Wanted, 20,000 times a year: the back of a pipette's head, wiped with ethanol, which closes the head and holds its cell. The datum is where the display's plane, rising 30° to the back, crosses the handle's axis: a deck 39.3 mm below brings up two 2.2 mm screws, 11 mm to each side and 8.9 mm behind; the front shell meets this part 1.5 mm behind the axis on the 41 mm neck, then 3.2 mm under the display's plane, to a head 54 mm wide and 61.5 mm up the slope. Under that plane lie a 30 × 48 × 6 mm cell (11.8 to 17.8 mm deep, 4 to 52 mm up the slope), a lid from 10.7 mm deep with a 12 mm tongue at its front edge, 33 mm up, and screws 18.8 mm to each side at 49.5 mm that run on into the front shell, and at the far end the front shell's 10.3 mm wide charging-socket collar, down to 6.7 mm, and under it the main board's 10.2 mm wide end, down to 8.3 mm, from which the socket's two soldered legs stand out below, 3.5 mm to each side.

The shell is a PC-ABS moulding with 1.8 mm walls, pulled square to the display, because most of its rim, ribs and lid opening face that way. The neck's two screw holes lie 30° off that pull, so they are drilled in a jig, into lugs 5 mm high that stand on the deck.

The seam turns from the neck to the display's plane in a 16 mm bend. Ribs hold the cell with 0.2 mm of play at its sides and lower end, and others carry it from below.

At the lid's screws the rim has ears 1.8 mm thick. The screws pass through them into the front shell, so one pair clamps lid, rim and front shell together. A 12.4 mm slot takes the root of the lid's tongue, and a 10.6 mm notch in the far rim takes the socket's collar.

CAD program (CadQuery, mm):

```python
"""Rear shell. Z runs up the handle's axis from the end of the pipette's tip, y to the back; the brief's datum is at z = 278.5."""

import math
import cadquery as cq

WALL, DRAFT, PLAY = 1.8, 0.6, 0.2
PILOT_D = 1.8
CLEAR_D = 2.4
BOSS_D = 4.6
DECK = 239.2
REAR_SCREWS = [(-11, 8.9), (11, 8.9)]
LUG_H = 5
SLOPE = 30
FACE = cq.Plane((0, 0, 278.5), (1, 0, 0), (0, -math.sin(math.radians(SLOPE)), math.cos(math.radians(SLOPE))))
STERN_R = 60
STERN_AT = 1.5
SEAM_Y, SEAM_W, SEAM_BEND = 1.5, -3.2, 16
TUB = [  # rear shell: rim y and z, half width, keel y and z, fullness
    (0, 232, 20.5, 20.5, 232, 2), (0, 244, 20.5, 20.5, 244, 2), (0, 255, 20.5, 20.5, 253, 2), (0, 265, 20.5, 20.5, 259, 2),
    (0.5, 273.5, 20.4, 20.8, 262.5, 2.1), (7, 281, 24.8, 24, 265.5, 2.8), (16, 286, 26.8, 29.5, 268.5, 3.3), (27, 292, 27.3, 38, 273.5, 3.7),
    (39, 299, 26.8, 49.5, 281, 3.8), (50, 305.5, 24.7, 60, 288, 3.8), (61, 312, 21.8, 70.5, 295, 3.8)]
LID_W, LID_V, LID_GAP, LID_TONGUE_W = -10.7, 35, 0.15, 12
LID_SCREWS = [(-18.8, 49.5), (18.8, 49.5)]
LID_TONGUE = [(31, -21.1), (31.7, -21.35), (33.3, -21.3), (33.45, -22.8), (37, -21.6), (36, -20), (31, -20)]
BOARD_W = -6.7
BOARD_T = 1.6
NOTCH_W = 10.6
BOARD_EDGE = [(7, -13), (14.5, -5), (19, 3), (21.5, 9), (21.5, 45.5), (15, 45.5), (15, 55.6), (5.1, 57.5), (5.1, 60)]
UNDERSIDE = BOARD_W - BOARD_T
CELL_SIZE = (30, 48, 6)
CELL_V = 28
CELL_W = -17.8


def on_face(w):
    """Workplane parallel to the face, at height w above it."""
    return cq.Workplane(FACE).workplane(offset=w)


def stern(inset, lean):
    """Rounds off the far end of the head; it leans in under the seam by lean."""
    lean = math.radians(lean)
    return (
        cq.Workplane(FACE)
        .transformed(rotate=(0, 0, -90), offset=(0, STERN_AT, SEAM_W + STERN_R * math.tan(lean)))
        .sphere(STERN_R / math.cos(lean) - inset)
    )


def behind_seam(shift=0):
    """The side of the seam on which the rear shell lies."""
    slope = math.radians(SLOPE)
    near = SEAM_Y + shift
    bend = FACE.origin.z + (SEAM_W - shift) / math.cos(slope) + near * math.tan(slope)
    far = (near + 100, bend + 100 * math.tan(slope))
    return (
        cq.Workplane("YZ")
        .polyline([(near, 200), (far[0], 200), far, (near, bend)])
        .close()
        .extrude(60, both=True)
        .edges(cq.selectors.NearestToPointSelector((0, near, bend)))
        .fillet(SEAM_BEND - shift)
    )


def stern_edges(part):
    """Where the stern meets the flowing sides."""
    faces = part.faces().vals()
    sides = [edge for face in faces if face.geomType() in ("BSPLINE", "EXTRUSION") for edge in face.Edges()]
    return [
        edge
        for face in faces
        if face.geomType() == "SPHERE"
        for edge in face.Edges()
        if any(edge.isSame(side) for side in sides)
    ]


def tub_section(y, z, half, keel_y, keel_z, full, inset):
    rim, down = cq.Vector(0, y, z), cq.Vector(0, keel_y - y, keel_z - z)
    points = []
    for k in range(17):
        c, s = math.cos(k * math.pi / 16), math.sin(k * math.pi / 16)
        reach = (abs(c) ** full + s ** full) ** (-1 / full)
        lean = 1 - 0.035 * (full - 2) * reach * s
        across = cq.Vector((half - inset) * reach * c * lean, 0, 0)
        points.append(rim + across + down * ((1 - inset / down.Length) * reach * s))
    return cq.Wire.assembleEdges([
        cq.Edge.makeSpline(points, parameters=[float(k) for k in range(17)]),
        cq.Edge.makeLine(points[-1], points[0]),
    ])


def tub_body(inset):
    rows = TUB
    for _ in range(2):  # cutting the corners between rows keeps the loft from bulging
        rows = [[u + (v - u) * share for u, v in zip(a, b)] for a, b in zip(rows, rows[1:]) for share in (0.25, 0.75)]
    body = (
        cq.Workplane(obj=cq.Solid.makeLoft([tub_section(*row, inset) for row in rows]))
        .intersect(behind_seam(-0.3 - inset / 6))
        .intersect(stern(inset, 12))
    )
    return body.newObject(stern_edges(body)).fillet(5 - inset)


def lid_zone():
    corner = FACE.toWorldCoords((0, LID_V + 2, LID_W)).toTuple()
    return (
        cq.Workplane(cq.Plane(FACE.origin, FACE.yDir, FACE.xDir))
        .polyline([(LID_V - 4, -30), (80, -30), (80, LID_W), (LID_V + 2, LID_W)])
        .close()
        .extrude(40, both=True)
        .edges(cq.selectors.NearestToPointSelector(corner))
        .fillet(9)
    )


def socket_notch():
    notch = on_face(SEAM_W).center(0, STERN_AT + STERN_R).rect(NOTCH_W, 10).extrude(-(SEAM_W - UNDERSIDE + 0.1))
    legs = [(-3.5, BOARD_EDGE[-1][1] - 3), (3.5, BOARD_EDGE[-1][1] - 3)]  # for the socket's two legs and their solder
    return (
        notch
        .union(on_face(UNDERSIDE).pushPoints(legs).rect(1.6, 4).extrude(-1.3))
        .union(on_face(UNDERSIDE).pushPoints(legs).rect(1.6, 9).extrude(-0.55))
    )


def spread(depth):
    """How far the draft moves a wall over a depth."""
    return depth * math.tan(math.radians(DRAFT))


def ribs(top, depth, points, width, length):
    """Ribs of the given size at their top, growing with the draft towards the keel."""
    grow = 2 * spread(depth)
    return (
        on_face(top - depth)
        .pushPoints(points)
        .rect(width + grow, length + grow)
        .extrude(depth, taper=DRAFT)
    )


side, cell_end = CELL_SIZE[0] / 2 + PLAY, CELL_V - CELL_SIZE[1] / 2 - PLAY

lugs = (
    cq.Workplane("XY", origin=(0, 0, DECK))
    .pushPoints([(x, y + 5) for x, y in REAR_SCREWS])
    .slot2D(10 + BOSS_D, BOSS_D, 90)
    .extrude(LUG_H, taper=3)
)

# ears in the corners
ear_outline = (
    cq.Sketch()
    .push([(x + math.copysign(4, x), v + 4) for x, v in LID_SCREWS])
    .rect(14.6 + 2 * spread(12), 14.6 + 2 * spread(12))
    .reset()
    .vertices()
    .fillet(3.3 + spread(12))
)
ears = on_face(LID_W + WALL - 12).placeSketch(ear_outline).extrude(12, taper=DRAFT)

room = (
    tub_body(WALL)
    .cut(lugs)
    # bay for the cell
    .cut(ribs(CELL_W + 4, 18, [(-side - 0.5, 24), (side + 0.5, 24)], 1, 12))
    .cut(ribs(CELL_W + 4, 18, [(-17, cell_end - 0.5), (17, cell_end - 0.5)], 8, 1))
    .cut(ribs(CELL_W, 6, [(-8, 24), (8, 24)], 1, 12))
    .cut(ears)
)

shell = (
    tub_body(0)
    .intersect(behind_seam())
    .cut(cq.Workplane("XY", origin=(0, 0, DECK)).rect(200, 200).extrude(-40))
    .cut(room)
    .cut(on_face(LID_W).pushPoints(LID_SCREWS).circle(CLEAR_D / 2).extrude(4, both=True))
    .cut(lid_zone())
    .cut(socket_notch())
)

# for the root of the lid's tongue
shell = shell.cut(
    on_face(LID_W)
    .center(0, LID_TONGUE[2][0] - LID_GAP + 1)
    .rect(LID_TONGUE_W + 2 * PLAY, 2)
    .extrude(-20)
)

shell = shell.cut(
    cq.Workplane("XY", origin=(0, 0, DECK))
    .pushPoints(REAR_SCREWS)
    .circle(PILOT_D / 2)
    .extrude(LUG_H, both=True)
)

result = shell
```
